Design the rest on which a drone's arm-lock lever closes. Stations run along the arm tube from the hinge; heights are from the tube's axis.

- Tube: 45 mm outside, 2 mm wall, may be drilled. It leaves its clamped socket at station 100. The socket has a slit 4.8 mm wide there, which narrows inward by 1° a side, and your part must fix the tube's rotation to it.
- Lever: its cheeks, outside a channel about 10 mm wide, come to rest near station 155 at height 25.3.
- Catch: a hook in that channel starts at station 160.4, with its upper face at height 25.5. Your part must hold it down. Someone pulling the shut lever puts 150 N on it.
- Switch: 5 mm diameter, 12 mm long, wired from inside the tube. It stands at station 135 with its top at height 34.5, facing a magnet in the lever.

It is used outdoors and washed daily. Yearly need: 4,000.

One moulding in PA6-GF30 does all four jobs, once its tongue is made narrower than drawn: it stops the lever, holds the catch, carries the switch and clocks the tube.

It is a saddle 16 mm wide, hollowed to the 45 mm tube, with its top at height 25.3 where the lever lands. Two M3 screws, at stations 118 and 151, hold it on the tube.

At the far end a lip 8.6 mm wide fits the lever's channel and reaches to station 162.2, so it covers the hook by 1.8 mm. It is 2.5 mm thick. With 150 N about 1.5 mm from its root, the bending stress is 25 MPa. The saddle is stressed more, at the edge of the outer screw's head: 150 N x 7.5 mm on a section of about 20 mm³ gives 56 MPa, roughly half the strength of moist PA6-GF30.

The switch slides up from below into a bore that narrows from 5.4 to 5.1 mm and is open at the top. It is glued in flush with the boss's top; the glue alone holds it, and keeps the wash water out of the tube. Its boss is 8.8 mm across, to stand inside the channel, and drafted 1° for the mould. At the near end a tongue about 4.5 mm wide enters the slit by 7 mm. It has 0.11 to 0.14 mm of play a side at the slit's mouth, and 0.01 to 0.04 mm near its tip, where the slit is narrower. That is too little: if tongue and slit each vary by 0.1 mm in width, they can overlap by 0.09 mm a side, and the tongue jams. It must be made 0.2 mm narrower, about 4.3 mm. That leaves 0.01 mm a side at worst, and as drawn sizes go lets the tube turn by about 0.3° either way until the socket is clamped.

CAD program (FreeCAD, mm):

```python
"""Lock keeper. Saddle on the tube, under the lever, which it stops. It carries the catch's lip and the lock switch, and its tongue clocks the tube in the socket's slit"""

import FreeCAD as App
import Part
from FreeCAD import Vector
from math import radians, sqrt, tan

TUBE_D = 45
SOCKET_END = 100
SLIT_HALF = 2.4
SHORT_PIN_X = 97
MAGNET_X = 38
SWITCH_D = 5
SWITCH_L = 12
SWITCH_X, KEEPER_SCREWS, KEEPER_T, KEEPER_HALF = SHORT_PIN_X + MAGNET_X, (118, 151), 2.8, 8
KEEPER_END, KEEPER_LIP, LIP_HALF, LIP_UNDER, LIP_TOP = 159.8, 2.4, 4.3, 25.8, 28.3
X = Vector(1, 0, 0)
Z = Vector(0, 0, 1)


def slope(angle):
    return tan(radians(angle))


def outline(points):
    """A closed outline."""
    return Part.Face(Part.makePolygon(points + points[:1]))


def oblong(x0, x1, y0, y1, radius, z):
    corners = [(x1 - radius, y1 - radius), (x0 + radius, y1 - radius),
               (x0 + radius, y0 + radius), (x1 - radius, y0 + radius)]
    arcs = [Part.makeCircle(radius, Vector(x, y, z), Z, 90 * i, 90 * i + 90) for i, (x, y) in enumerate(corners)]
    edges = []
    for arc, following in zip(arcs, arcs[1:] + arcs[:1]):
        edges += [arc, Part.makeLine(arc.Vertexes[-1].Point, following.Vertexes[0].Point)]
    return Part.Wire(edges)


def both_sides(half):
    """An outline's right half, and its mirror image."""
    return half + [(-y, z) for y, z in half[::-1]]


def rod(at, way, d, length, draft=0):
    if draft:
        return Part.makeCone(d / 2, d / 2 - length * slope(draft), length, Vector(*at), way)
    return Part.makeCylinder(d / 2, length, Vector(*at), way)


KEEPER_EDGE, KEEPER_TOP = sqrt(TUBE_D ** 2 / 4 - KEEPER_HALF ** 2), TUBE_D / 2 + KEEPER_T

foot, tip = KEEPER_EDGE - 1, KEEPER_END + KEEPER_LIP
side_view = [(SOCKET_END + 0.4, foot), (KEEPER_END - 0.1, foot), (KEEPER_END, LIP_UNDER), (tip, LIP_UNDER), (tip - 0.02, LIP_UNDER + 0.7), (tip - 1.1, LIP_TOP),
             (KEEPER_END - 4, LIP_TOP), (KEEPER_END - 4.3, KEEPER_TOP), (SOCKET_END + 0.5, KEEPER_TOP)]
end_view = [(KEEPER_HALF, foot), (KEEPER_HALF - 0.1, KEEPER_TOP), (LIP_HALF, KEEPER_TOP), (LIP_HALF, LIP_UNDER), (LIP_HALF - 0.1, LIP_TOP)]

keeper = outline([Vector(x, -KEEPER_HALF, z) for x, z in side_view]).extrude(Vector(0, 2 * KEEPER_HALF, 0))
lip_corner = Vector(KEEPER_END - 4, 0, LIP_TOP)
keeper = keeper.makeFillet(1, [e for e in keeper.Edges if (e.CenterOfMass - lip_corner).Length < 0.01])
keeper = keeper.common(outline([Vector(SOCKET_END, y, z) for y, z in both_sides(end_view)]).extrude(X * (tip - SOCKET_END)))

inset = (KEEPER_TOP - foot) * slope(0.6)
x0, x1, half = SOCKET_END - 7, SOCKET_END + 4, SLIT_HALF - 0.1
tongue = Part.makeLoft([oblong(x0, x1, -half, half, 1.5, foot),
                        oblong(x0 + inset, x1 - inset, inset - half, half - inset, 1.5 - inset, KEEPER_TOP)], True, True)

keeper = keeper.fuse(tongue).removeSplitter()
keeper = keeper.fuse(rod((SWITCH_X, 0, TUBE_D / 2), Z, SWITCH_D + 3.8, SWITCH_L, 1))
keeper = keeper.cut(rod((SWITCH_X, 0, foot), Z, SWITCH_D + 0.4, SWITCH_L + 3, 0.55))
keeper = keeper.cut(rod((0, 0, 0), X, TUBE_D, tip))
for x in KEEPER_SCREWS:
    keeper = keeper.cut(rod((x, 0, KEEPER_TOP), -Z, 3.2, 4))

result = keeper.removeSplitter()
Part.show(result)
```
